The tilting mast of our robot stands on two ears that swing on a horizontal shaft. Please design the ear. We need two a year.

Zero is the shaft's axis. With the mast upright, the underside of its steel foot plate lies 80 above. The plate is 10 thick and reaches 52 to one side of the axis and 72 to the other. Each ear holds a pressed-in flanged bush, 28 outside and 20 long in its seat, with a flange 35 across and 1.5 thick on the outer face. A fixed lug begins 112 from the machine's middle, and the bush's flange must run beside it with 0.5 play. A turntable lies 58 below the axis.

When the actuators stall, each ear takes 7 kN, within 15° of the mast's own line.

The ear ends on a steel plate and must not shift on it, so it is S235 and welded. The shape is a flat profile, which laser cutting gives directly. The seat is bored after welding, in line with the opposite ear, because weld shrinkage would otherwise tilt the bushes.

Thickness is 20, so the bush sits in steel over its full length. Pressure on its 25 bore is then 7,000 / (25 × 20) = 14 MPa.

Round the 28 seat the ear has a 30 radius, which leaves 16 of steel and keeps 28 clear of the turntable. From there it widens to 84 at the foot plate. The sideways part of the load, 7,000 × sin 15° = 1.8 kN at 80 mm, bends that root with only 145 Nm / 23,520 mm³ = 6 MPa.

The model, in CadQuery:

```python
"""Mast ear, drawn upside down: the origin is on the shaft's axis, and y points down, so the foot plate's underside is at y = -80."""

import math
import cadquery as cq

BUSH_SEAT = 28
PIVOT_U = -590
MAST_FOOT = -500
FOOT_T = 10
EAR_T = 20
r = 30
high = MAST_FOOT - FOOT_T - PIVOT_U
spread = 42
t = EAR_T
bore = BUSH_SEAT

lean = math.atan2(spread, high) - math.asin(r / math.hypot(spread, high))
x, y = r * math.cos(lean), r * math.sin(lean)

result = (
    cq.Workplane("XY")
    .moveTo(x, y)
    .threePointArc((0, r), (-x, y))
    .lineTo(-spread, -high)
    .lineTo(spread, -high)
    .close()
    .moveTo(0, 0)
    .circle(bore / 2)
    .extrude(t)
)
```
